- Carries torque along a robot's forearm to the wrist's bend gears.
- A splined hub of case-hardening steel 16MnCr5, 50 across, is joined to each end. Its soft socket is 25 deep and will be bored to suit the tube; the two socket floors are 519 apart.
- A second shaft turns inside at its own speed. Its widest part is 27 across.
- The forearm leaves a clear bore of 100 or more around it.
- Torque: 32 N m at peak, reversing. Speed: up to 2,460 rpm.
- It floats on its splines, so it carries no thrust.
- Dry and enclosed. 500 a year.

Stiffness and free running matter here, not strength. Drawn tube of 41.275 x 3.5 mm in S355 fits inside a 50 mm hub and leaves that hub a wall of 4.3 mm round the socket. Its 34.3 mm bore clears the inner shaft's widest part by 3.6 mm all round.

At 32 N m the shear stress is only 4.4 MPa, and the tube twists by 1.4 mrad over its length. The reducer behind it divides that further. Taken alone between its hubs, the tube first whirls above 20,000 rpm, over eight times the running speed.

S355 welds without preheating at this thickness, but the hubs' 16MnCr5 has a carbon equivalent of about 0.55 and can crack beside the weld. So the hubs are welded on by a low-hydrogen process with their sockets preheated to 150 °C, which leaves the hardened splines hard. The tube is sawn square to 519 mm, so that both ends meet the socket floors and set the hubs' distance. It needs no turning, because the sockets are bored to the tube's drawn outside.

The model, in OpenSCAD:

```openscad
// Outer drive tube. It lies along z, which counts from the wrist's centre, with its ends at 240.5 and 759.5.

$fn = 96;

outer_coupling_end = 240;
outer_tube_d = 41.275;
outer_tube_wall = 3.5;
end_play = 0.5;
drive_span = 1000; // twice the distance from the wrist's centre to the tube's middle

module disc(d, z0, z1) {
    translate([0, 0, z0])
        cylinder(d = d, h = z1 - z0);
}

difference() {
    disc(outer_tube_d, outer_coupling_end + end_play, drive_span - outer_coupling_end - end_play);
    disc(outer_tube_d - 2 * outer_tube_wall, 0, drive_span);
}
```
